Job: to press a rubber lip evenly against a steel wall behind a sweeping roller, so that litter cannot work in behind the rubber.

The lip is 260 long and 2 thick. Its flat part runs from 29.5 to 46 above the ground; below that it bends forward. Four M3 button screws, with heads 5.7 across and 1.65 high, pass through it into the wall at 37 above the ground, 38 and 114 either side of the middle.

The roller's bristles come to within 7.4 of the lip's front at the screws' height. Side cheeks stand 133 from the middle.

The rubber should be held with about 1 N per mm of length, also midway between screws. It is wet and gritty there. 1,000 are needed a year.

Between screws 76 apart the strip must stay straight, and that sets its thickness. Under 1 N/mm a steel strip 12 wide and 2 thick bows by at most about 0.12 mm; at 1 thick it would bow by 1 and let grit in. With the screw heads it stands 3.65 proud, which leaves 3.7 to the bristles.

Its 12 of height, centred on the screws, covers 31 to 43 above the ground, so it lies wholly on the lip's flat part and clear of the bend.

I make it 252 long, 4 short of the rubber at each end, so that rubber and not steel faces the cheeks. The corners are rounded by 2 and the holes are 3.4.

It is laser-cut from galvanised sheet and used as cut. A flat bar with four holes needs no tool.

CAD program (build123d, mm):

```python
"""Ramp strip, drawn lying flat: x runs along it from the middle, y = 0 is the screws' line, 37 above the ground, and z runs from the rubber toward the roller."""

from math import acos, sin, tan
from build123d import *

CLEAR = {3: 3.4, 4: 4.5, 5: 5.5, 6: 6.6, 8: 9}  # clearance holes by screw size
ROLLER_L = 260
SKIRT_SCREWS = (-114, -38, 38, 114)
ADD = Mode.ADD
CUT = Mode.SUBTRACT
FOOT = (Align.CENTER, Align.CENTER, Align.MIN)
O = [(0, 0)]


def point(axis, along, u, v):
    """u and v are the other two coordinates, in the order x, y, z."""
    return {"X": (along, u, v), "Y": (u, along, v), "Z": (u, v, along)}[axis]


def rod(d, a, b, spots=O, axis="Z", mode=ADD, end=None):
    """A round from a to b along the axis at each spot; with end, a cone that has that diameter at b."""
    way = point(axis, 1 if b > a else -1, 0, 0)
    with Locations(*[Plane(point(axis, a, u, v), z_dir=way).location for u, v in spots]):
        return Cone(d / 2, end / 2, abs(b - a), align=FOOT, mode=mode) if end else Cylinder(d / 2, abs(b - a), align=FOOT, mode=mode)


def bore(d, a, b, spots=O, axis="Z", end=None):
    return rod(d, a, b, spots, axis, CUT, end)


def outline(corners, axis="Z", at=0):
    """A flat face through corners (u, v) or (u, v, radius)."""
    edges, ends = [], []
    for before, here, after in zip(corners[-1:] + corners[:-1], corners, corners[1:] + corners[:1]):
        p, a, b = (Vector(point(axis, at, *c[:2])) for c in (here, before, after))
        r = here[2] if len(here) > 2 else 0
        if not r:
            ends.append((p, None, p))
            continue
        a, b = (a - p).normalized(), (b - p).normalized()
        half = acos(a.dot(b)) / 2
        ends.append((p + a * (r / tan(half)), p + (a + b).normalized() * (r / sin(half) - r), p + b * (r / tan(half))))
    for (start, middle, end), (following, _, _) in zip(ends, ends[1:] + ends[:1]):
        if middle is not None:
            edges.append(Edge.make_three_point_arc(start, middle, end))
        if (following - end).length > 1e-6:
            edges.append(Edge.make_line(end, following))
    return Face(Wire(edges))


def rect(u0, u1, v0, v1, r=0, grow=0):
    (u0, u1), (v0, v1), r = sorted((u0, u1)), sorted((v0, v1)), r and max(r + grow, 0.2)
    return [(u0 - grow, v0 - grow, r), (u1 + grow, v0 - grow, r), (u1 + grow, v1 + grow, r), (u0 - grow, v1 + grow, r)]


def about(at, w, h, r=0, grow=0):
    return rect(at[0] - w / 2, at[0] + w / 2, at[1] - h / 2, at[1] + h / 2, r, grow)


def prism(corners, a, b, axis="Z", mode=ADD):
    return extrude(outline(corners, axis, a), amount=abs(b - a), dir=point(axis, 1 if b > a else -1, 0, 0), mode=mode)


length = ROLLER_L - 8
width = 12
t = 2
d = CLEAR[3]
spots = SKIRT_SCREWS

with BuildPart() as bar:
    prism(about(O[0], length, width, 2), 0, t)
    bore(d, 0, t, [(x, 0) for x in spots])

result = bar.part
```
